Eight sprung 4 mm carbon rods carry a sail and an instrument pod inside a rolling cage. This part holds their near ends on a fixed stub axle. Five a year.

Datum: the axle line; z positive outward from a plane 650 mm from the rover's middle. Two groups of rods leave in directions 160° apart. Each group has two pairs, given as offset to each side, distance from the axle, z, and angle to the axle:
- Arch: ±30, 37, -35, 75°; ±23, 37, -48, 55°.
- Keel: ±30, 37, -40, 57°; ±23, 37, -48, 42°.

Other neighbours:
- Axle shank: 12 mm, from z = -45 outward, with a 3 × 24 mm cross pin at z = -34. It is loaded with 72 N across the axle at z = 0.
- Turning cage hub: body from z = -10 outward, 34 mm boss reaching in to z = -27. Keep dust out.
- A 2 mm cord loop pulls inward with up to 190 N, 34 mm from the axle toward the arch and 12 mm aside.
- Sail cords, 1.5 mm, tie on 24 mm from the axle in both directions.
- A 28 mm snap cap closes the inner face at z = -48.

Eight sockets at four different slopes rule out simple drilling. PA12 printed from powder makes them all at once, and five a year would never pay for a mould.

The hub is a drum 96 mm across and 26 mm thick, hollow from its outer side, with a 3 mm floor and wall. Ribs 15 mm wide run from the 42 mm core to the rim and hold the rods. Sockets are 4.3 mm for a glue line and flare at the mouth, so a bent rod does not bear on an edge.

The cord goes round a bollard of about 10 mm that spans 38 mm between two ribs. Taken as a free beam, 190 N set 12 mm off centre gives 1,090 N mm, or 11 MPa. The floor it is merged with lowers that.

The axle socket is 12.3 mm, with a hole behind it to vent the epoxy. A 37 mm recess surrounds the turning boss with a gap of 1.5 mm, as a labyrinth against dust.

The model, in FreeCAD:

```python
"""Frame hub. The near one. x lies midway between arch and keel; in each of these two arms, x runs away from the hub line."""

import math
import FreeCAD as App
import Part
from FreeCAD import Vector

FRAME_ROD_D = 4
GLUE_PLAY = 0.3
FRAME_ROD_BORE = FRAME_ROD_D + GLUE_PLAY
HUB_Y = 650  # from the rover's middle out to z = 0; the y of the sockets below counts from that middle too
HUB_EDGE = 1.5
HUB_BOSS_D, HUB_BOSS_END = 34, -27
CAP_D, CAP_T = 28, 1.6
CAP_SEAT_D, CAP_PLAY, CAP_WALL, CAP_H = 25, 0.2, 1, 10  # skirt
CAP_BARB = 0.5
CAP_BARB_L = 2
PRY_W, PRY_DEEP, PRY_R = 5, 3, 18  # notch beside each cap for a 4 mm screwdriver
AXLE_D = 7.99
AXLE_SHANK_D = 12
AXLE_ROOT = -45
AXLE_SOCKET_D = AXLE_SHANK_D + GLUE_PLAY  # the shank is bedded in epoxy and pinned
PIN_D, PIN_L, PIN_Z, PIN_WAY_D = 3, 24, -34, 5  # spring pin ISO 8752
FRAME_HUB_D, FRAME_HUB_IN, FRAME_HUB_OUT, FRAME_HUB_WALL = 96, -48, -22, 3
FRAME_HUB_CORE_D, FRAME_HUB_RIB, LABYRINTH = 42, 8, 1.5
FRAME_HUB_FLOOR = HUB_BOSS_END - LABYRINTH
SOCKET_L, SOCKET_FLARE_L, SOCKET_FLARE_D = 26, 4, 5.5
ARCH_SOCKETS = ((30, 615, 37), 75), ((23, 602, 37), 55)
KEEL_SOCKETS = ((30, 610, 37), 57), ((23, 602, 37), 42)
STAY_D, STAY_AT, STAY_HOLE = 2, (12, 34), 2.8  # a loop of cord from hub to hub, this far to windward of the sail and above the hub line
BOLLARD_D, BOLLARD_Z = 10, FRAME_HUB_IN + 5  # in each frame hub, for the stay
RAKE = 20
TIE_SPAN = 6
CLEW_AT, CLEW_HOLE = 24, 2.4  # the sail is lashed to each frame hub this far above and below the hub line
X, Y, Z = Vector(1, 0, 0), Vector(0, 1, 0), Vector(0, 0, 1)


def sin(a):
    return math.sin(math.radians(a))


def cos(a):
    return math.cos(math.radians(a))


def place(x, y, z, axis=Z, angle=0):
    """A turn about an axis, then a move to (x, y, z)."""
    return App.Placement(Vector(x, y, z), App.Rotation(axis, angle))


def placed(shape, placement):
    """A copy of the shape, moved by the placement."""
    return shape.transformed(placement.toMatrix())


def barrel(d, z0, z1):
    """A cylinder or bore along z, from z0 to z1."""
    return Part.makeCylinder(d / 2, abs(z1 - z0), Vector(0, 0, min(z0, z1)))


def turned(*outline):
    """The solid that an outline of (radius, z) sweeps about z."""
    points = [Vector(r, 0, z) for r, z in outline]
    return Part.Face(Part.makePolygon(points + points[:1])).revolve(Vector(0, 0, 0), Z, 360)


def cap_seat():
    """The room that an orange cap takes below z = 0: its recess, a lead-in, the groove in which its barbs catch, and toward +x the notch to pry it out."""
    rim, seat, core = CAP_D / 2 + CAP_PLAY, CAP_SEAT_D / 2, CAP_SEAT_D / 2 - CAP_WALL - CAP_BARB - 2 * CAP_PLAY
    groove, catch, floor = seat + CAP_BARB + CAP_PLAY, CAP_BARB_L - CAP_H + CAP_BARB + CAP_PLAY, -CAP_H - 0.5
    room = turned((0, 0), (rim, 0), (rim, -CAP_T), (seat + CAP_BARB, -CAP_T), (seat, -CAP_T - CAP_BARB), (seat, catch), (groove, catch),
                  (groove, floor), (core, floor), (core, -CAP_T), (0, -CAP_T))
    notch = Part.makeBox(PRY_R - seat + CAP_WALL, PRY_W, PRY_DEEP, Vector(seat - CAP_WALL, -PRY_W / 2, -PRY_DEEP))
    return room.fuse(notch).removeSplitter()


def rod_way(slope):
    """The heading of a frame rod as it enters the hub. Here y runs outward along the axle, and z from the axle toward the socket's mouth."""
    return Vector(0, cos(slope), -sin(slope))


def rod_tip(mouth, slope):
    """Tip of such a rod in the hub."""
    return Vector(*mouth) + rod_way(slope) * SOCKET_L


arch, keel = (place(0, 0, 0, Z, s * (90 - RAKE / 2)) for s in (1, -1))
outer, inner = (mouth[0] for mouth, _ in ARCH_SOCKETS)

hub = barrel(FRAME_HUB_D, FRAME_HUB_IN, FRAME_HUB_OUT)
hub = hub.makeFillet(HUB_EDGE, [e for e in hub.Edges if isinstance(e.Curve, Part.Circle)])

# hollow between the ribs that take the rods
bottom = FRAME_HUB_IN + FRAME_HUB_WALL
hollow = barrel(FRAME_HUB_D - 2 * FRAME_HUB_WALL, bottom, FRAME_HUB_OUT)
hollow = hollow.cut(barrel(FRAME_HUB_CORE_D, bottom - 1, FRAME_HUB_OUT + 1))
rib_w = outer - inner + FRAME_HUB_RIB
for arm in (arch, keel):
    for side in (-1, 1):
        rib = Part.makeBox(FRAME_HUB_D / 2, rib_w, FRAME_HUB_OUT - bottom + 2,
                           Vector(0, side * (outer + inner) / 2 - rib_w / 2, bottom - 1))
        hollow = hollow.cut(placed(rib, arm))
hub = hub.cut(hollow)

# the stay's bollard spans from rib to rib
bollard = placed(barrel(BOLLARD_D - 0.1, -inner, inner), arch * place(STAY_AT[1], 0, BOLLARD_Z, X, 90))
hub = hub.fuse(bollard).removeSplitter()

cuts = []
for s in (-1, 1):
    hole = barrel(STAY_HOLE, FRAME_HUB_IN, bottom)
    cuts.append(placed(hole, arch * place(STAY_AT[1] + s * (BOLLARD_D + STAY_D) / 2, STAY_AT[0], 0)))
cuts.append(barrel(HUB_BOSS_D + 2 * LABYRINTH, FRAME_HUB_FLOOR, FRAME_HUB_OUT))  # dust labyrinth round the bearing boss
cuts.append(barrel(AXLE_SOCKET_D, AXLE_ROOT, FRAME_HUB_FLOOR))
cuts.append(Part.makeCone(AXLE_SOCKET_D / 2, AXLE_SOCKET_D / 2 + 0.5, 0.5, Vector(0, 0, FRAME_HUB_FLOOR - 0.5)))
cuts.append(barrel(AXLE_D, FRAME_HUB_IN, AXLE_ROOT))  # vents the epoxy
cuts.append(placed(cap_seat(), place(0, 0, FRAME_HUB_IN, Y, 180)))

across = place(0, 0, PIN_Z, Y, 90)
cuts.append(placed(barrel(PIN_D, -PIN_L / 2, PIN_L / 2), across))
for s in (-1, 1):
    cuts.append(placed(barrel(PIN_WAY_D, s * PIN_L / 2, s * (FRAME_HUB_D / 2 + 1)), across))

bore, flare = FRAME_ROD_BORE / 2, SOCKET_FLARE_D / 2
socket = turned((0, 0), (bore, 0), (bore, SOCKET_L - SOCKET_FLARE_L), (flare, SOCKET_L + SOCKET_FLARE_L), (flare, 2 * SOCKET_L), (0, 2 * SOCKET_L))
for arm, sockets in ((arch, ARCH_SOCKETS), (keel, KEEL_SOCKETS)):
    for mouth, slope in sockets:
        tip = rod_tip(mouth, slope)
        for side in (-1, 1):
            cuts.append(placed(socket, arm * place(tip.z, side * tip.x, tip.y - HUB_Y, Y, 180 - slope)))

for arm in (arch, keel):
    for side in (-1, 1):
        cuts.append(placed(barrel(CLEW_HOLE, FRAME_HUB_IN, bottom), arm * place(CLEW_AT, side * TIE_SPAN / 2, 0)))

for tool in cuts:
    hub = hub.cut(tool)

result = hub.removeSplitter()
Part.show(result)
```
